Rear body panel of a pool robot, with its controls. Origin: floor, midway between the wheels; x aft, y right, z up.

- Outer surface: x 181 at z 124, 187 at 143, 189 at 172, 190 at 200.
- Seams, 0.3 mm: side pods at y ±128, upper frame at z 222, with ribs behind the edge at y ±30 and ±90.
- Deck: edge at z 124; screw bosses end at z 131, at (171, ±92).
- Clear light unit behind: screw faces x 175.5, y ±56, z 185; light bar 80 × 4 mm at z 193.
- Mode slider: knob 12 × 6.2 mm, ±10 mm travel at z 177, sliding against x 184.5.
- Button at y −76 and charging socket at y 75, z 185, both with 12 mm threads.
- Two 4 mm water contacts: y 93, z 177 and 193.

Hoisted nose up, the hull must drain here. A plug pushes with 30 N. 60,000 a year.

Threaded controls and a slider need a flat seat, but the tail is curved. So I sink a flat field of 188 × 40 mm into the 2.5 mm skin, with its face at x 187 and its back at x 184.5. The sides flare by 20°, which lets the field leave the mould with the rest, toward the tail.

ASA suits sun and chlorine. The field has a slot of 80.6 × 4.6 mm for the light, one of 32 × 6.5 mm that also stops the slider, and two 12.2 mm holes. The contacts press into 3.9 mm holes in small bosses. Two screw bosses behind hold the light unit.

Six slots of 22 × 7 mm at z 133 drain the hull.

Two shelves inside are screwed to the deck. Three tabs at the top, at y 0 and ±80, hook behind the upper frame, and a plug's push lands on the frame's ribs above and the shelves below. How far the panel gives at 30 N is to be tested.

The part in FreeCAD (millimetres):

```python
"""Tail panel."""

import math
import FreeCAD as App
import Part
from FreeCAD import Vector

WALL = 2.5
DRAFT = 1.0
FINE_DRAFT = 0.6
JOINT_GAP = 0.3
SIDES = (1, -1)
SMALL = dict(d=2.9, length=9.5, head=5.5, high=2.4, pilot=2.3, clear=3.4, boss=6.2)
HULL_Z, SHOULDER_Z, SEAM_Z, BAND_Z, TOP_Z, TOP_X, HALF_WIDTH = 124, 200, 212, 222, 285, -95, 187
WALL_RINGS = [(-209, 181, 174, 33, 58, HULL_Z), (-211, 185, 180, 35, 63, 127), (-213, 187, 183, 35, 65, 143), (-215, 189, 186, 35, 66, 172), (-217, 190, 187, 35, 66, SHOULDER_Z)]
DOME_RINGS = [(-217, 190, 187, 34, 66, 0.58), (-216, 188, 185, 36, 66, 0.88), (-207, 178, 176, 43, 64, 0.98), (-190, 160, 161, 50, 62, 1), (-160, 132, 134, 55, 60, 1), (-115, 92, 94, 55, 55, 1), (-60, 48, 48, 34, 34, 1), (-8, 8, 8, 6, 6, 1)]
TAIL_SEAM_Y = 128
SHELL_LUG_Z = 131
TAIL_SKIN_X, TAIL_TAB_YS, TAIL_TAB_DEPTH = 189.4, (-80, 0, 80), 4
TAIL_SCREWS = [(171, 92), (171, -92)]
PANEL_X, PANEL_Z, LIGHT_Z, SLIDER_Z, SLIDER_TRAVEL, BUTTON_Y = 184.5, 185, 193, 177, 10, -76
CHARGE_Y, STUDS = 75, [(93, 193), (93, 177)]  # the studs sense water
TAIL_DRAINS, TAIL_DRAIN_Z = [y * s for y in (20, 52, 113) for s in SIDES], 133
POD_FACE_X = 180.5
POD_EAR = 56


def slope(degrees):
    return math.tan(math.radians(degrees))


def polar(r, degrees):
    return r * math.cos(math.radians(degrees)), r * math.sin(math.radians(degrees))


def spot(axis, u, v, level):
    """The point (u, v) of a sketch across that axis: (x, y) across z, (x, z) across y, (y, z) across x."""
    return Vector(*{"x": (level, u, v), "y": (u, level, v), "z": (u, v, level)}[axis])


def rect(u0, u1, v0, v1, r=0):
    return [(u0, v0, r), (u1, v0, r), (u1, v1, r), (u0, v1, r)]


def centred(u, v, length, width, r=0):
    return rect(u - length / 2, u + length / 2, v - width / 2, v + width / 2, r)


def sketch(corners, axis="z", level=0, grow=0):
    """A wire through counterclockwise corners (u, v) or (u, v, radius), offset outward by grow."""
    points = [Vector(c[0], c[1], 0) for c in corners]
    bends = []
    for k, corner in enumerate(corners):
        a = (points[k] - points[k - 1]).normalize()
        b = (points[(k + 1) % len(points)] - points[k]).normalize()
        tip = points[k] + Vector(a.y + b.y, -a.x - b.x, 0) * (grow / (1 + a.dot(b)))
        bend = [tip]
        if corner[2:] and corner[2]:
            r = corner[2] + grow
            run = r * math.tan(a.getAngle(b) / 2)
            bend = [tip - a * run, tip + (b - a).normalize() * (math.hypot(r, run) - r), tip + b * run]
        bends.append([spot(axis, p.x, p.y, level) for p in bend])
    edges = []
    for bend, following in zip(bends, bends[1:] + bends[:1]):
        if len(bend) == 3:
            edges.append(Part.Arc(*bend).toShape())
        if (bend[-1] - following[0]).Length > 1e-6:
            edges.append(Part.LineSegment(bend[-1], following[0]).toShape())
    return Part.Wire(edges)


def prism(corners, axis, start, end, draft=0, grow=0):
    """A sketch extruded along the axis from start to end, its sides leaning in by the draft."""
    base = sketch(corners, axis, start, grow)
    if draft:
        far = sketch(corners, axis, end, grow - abs(end - start) * slope(draft))
        return Part.makeLoft([base, far], True, True)
    return Part.Face(base).extrude(spot(axis, 0, 0, end - start))


def rod(u, v, d, axis, start, end, draft=0):
    """A round boss or hole, d across at its start."""
    base, way, length = spot(axis, u, v, start), spot(axis, 0, 0, end - start), abs(end - start)
    if draft:
        return Part.makeCone(d / 2, d / 2 - length * slope(draft), length, base, way)
    return Part.makeCylinder(d / 2, length, base, way)


def bosses(places, screw, foot, top, axis="z"):
    return [rod(u, v, screw["boss"], axis, top, foot, -FINE_DRAFT) for u, v in places]


def pilots(places, screw, mouth, floor, axis="z"):
    return [rod(u, v, screw["pilot"], axis, mouth, floor, FINE_DRAFT) for u, v in places]


def clearances(places, screw, start, end, axis="z"):
    return [rod(u, v, screw["clear"], axis, start, end) for u, v in places]


def crown(x, y):
    """Height of the dome over the plan."""
    ridge = TOP_Z - (42 if x > TOP_X else 30) * ((x - TOP_X) / 250) ** 2
    return SEAM_Z + (ridge - SEAM_Z) * (1 - 0.14 * (y / HALF_WIDTH) ** 2 - 0.45 * (y / HALF_WIDTH) ** 6)


def ring(front, rear, width, front_r, rear_r, height):
    a, b, quarter = front + front_r, rear - rear_r, [22.5 * k for k in range(5)]
    half = [(front, (width - front_r) * f) for f in (0, 0.45, 0.8)]
    half += [(a - dx, width - front_r + dy) for dx, dy in (polar(front_r, turn) for turn in quarter)]
    half += [(a + (b - a) * f, width) for f in (0.1, 0.3, 0.5, 0.7, 0.9)]
    half += [(b + dx, width - rear_r + dy) for dy, dx in (polar(rear_r, turn) for turn in quarter)]
    half += [(rear, (width - rear_r) * f) for f in (0.8, 0.45, 0)]
    return [Vector(x, y, height(x, y)) for x, y in half + [(x, -y) for x, y in half[-2:0:-1]]]


def hull(inset=0.0):
    net = [ring(*plan, lambda x, y: z) for *plan, z in WALL_RINGS]
    net += [ring(*plan, lambda x, y: SHOULDER_Z + (crown(x, y) - SHOULDER_Z) * share) for *plan, share in DOME_RINGS]
    between = [[p + (q - p) * f for p, q in zip(a, b)] for a, b in zip(net, net[1:]) for f in (0.25, 0.75)]
    net, wires = [net[0], *between[1:-1], net[-1]], []
    for k, points in enumerate(net):
        below, above, count = net[max(k - 1, 0)], net[min(k + 1, len(net) - 1)], len(points)
        points = [p + (points[(i + 1) % count] - points[i - 1]).cross(above[i] - below[i]).normalize() * inset for i, p in enumerate(points)]
        if k in (0, len(net) - 1):
            level = HULL_Z + inset if k == 0 else crown(0, 0) - inset
            points = [Vector(p.x, p.y, level) for p in points]
        curve = Part.BSplineCurve()
        curve.buildFromPolesMultsKnots(points, [1] * (count + 1), [float(i) for i in range(count + 1)], True, 3)
        wires.append(Part.Wire([curve.toShape()]))
    return Part.makeLoft(wires, True, False, False, 8)


UNDERSIDE = [(-205, -170, 30), (177, -170, 55), (177, 170, 55), (-205, 170, 30)]


def underside(grow=0.0):
    """The opening that the shells leave underneath; their foot stands on the edge of the deck."""
    return prism(UNDERSIDE, "z", HULL_Z - 20, HULL_Z + 5, grow=grow + 2)


def shell_lug(u, axis, hole, root):
    """A shelf inside a shell, which a screw draws down on a boss of the deck; it thickens toward the wall."""
    tip = hole - math.copysign(5, root - hole)
    return prism(rect(u - 6, u + 6, SHELL_LUG_Z, SHELL_LUG_Z + WALL), axis, tip, root, -FINE_DRAFT, -5 * slope(FINE_DRAFT))


def lug_holes(places):
    return clearances(places, SMALL, SHELL_LUG_Z - 1, SHELL_LUG_Z + WALL + 1)


def seam_tab(u, seam, axis="x", skin=HALF_WIDTH, depth=2):
    """Stands up behind the upper frame and keeps the seam flush."""
    inside, top = skin - WALL - 1.2, seam - JOINT_GAP / 2
    return prism([(skin - 1.6, top - 12), (skin - 1.6, top), (inside, top), (inside - 0.7, top + 3), (inside - depth, top + 3), (inside - depth, top - 3)], axis, u - 1, u + 1)


CONTROL_FIELD = centred(8, PANEL_Z, 188, 40, 10)
POD_SCREW_PLACES = [(POD_EAR * s, PANEL_Z) for s in SIDES]
STUD_D = 4


def field(grow, floor):
    return prism(CONTROL_FIELD, "x", floor, 195, -20, grow)


inside = [shell_lug(y, "x", x, 192) for x, y in TAIL_SCREWS] + [field(WALL, PANEL_X)]
panel = hull().common(Part.makeBox(50, 2 * TAIL_SEAM_Y - JOINT_GAP, BAND_Z - JOINT_GAP / 2 - 100, Vector(150, -TAIL_SEAM_Y + JOINT_GAP / 2, 100)))
panel = panel.cut(hull(WALL).cut(inside))
panel = panel.cut([underside(), field(0, PANEL_X + WALL), *lug_holes(TAIL_SCREWS)])
panel = panel.fuse(bosses(POD_SCREW_PLACES, SMALL, PANEL_X + 1, POD_FACE_X - 5, "x") + [rod(y, z, 8, "x", PANEL_X - 4, PANEL_X + 1, -DRAFT) for y, z in STUDS])
panel = panel.cut(pilots(POD_SCREW_PLACES, SMALL, POD_FACE_X - 5, PANEL_X + 0.5, "x") + [rod(y, z, STUD_D - 0.1, "x", PANEL_X - 4, PANEL_X + WALL, -FINE_DRAFT) for y, z in STUDS])
panel = panel.cut([prism(centred(0, LIGHT_Z, 80.6, 4.6, 2.2), "x", PANEL_X - 1, 195), prism(centred(0, SLIDER_Z, 12 + 2 * SLIDER_TRAVEL, 6.5, 1), "x", PANEL_X - 1, 195), *(rod(y, PANEL_Z, 12.2, "x", PANEL_X - 1, 195) for y in (BUTTON_Y, CHARGE_Y))])
panel = panel.cut([prism(centred(y, TAIL_DRAIN_Z, 22, 7, 2), "x", 176, 195, -DRAFT) for y in TAIL_DRAINS])
panel = panel.fuse([seam_tab(y, BAND_Z, "y", TAIL_SKIN_X, TAIL_TAB_DEPTH) for y in TAIL_TAB_YS])

result = panel.removeSplitter()
Part.show(result)
```
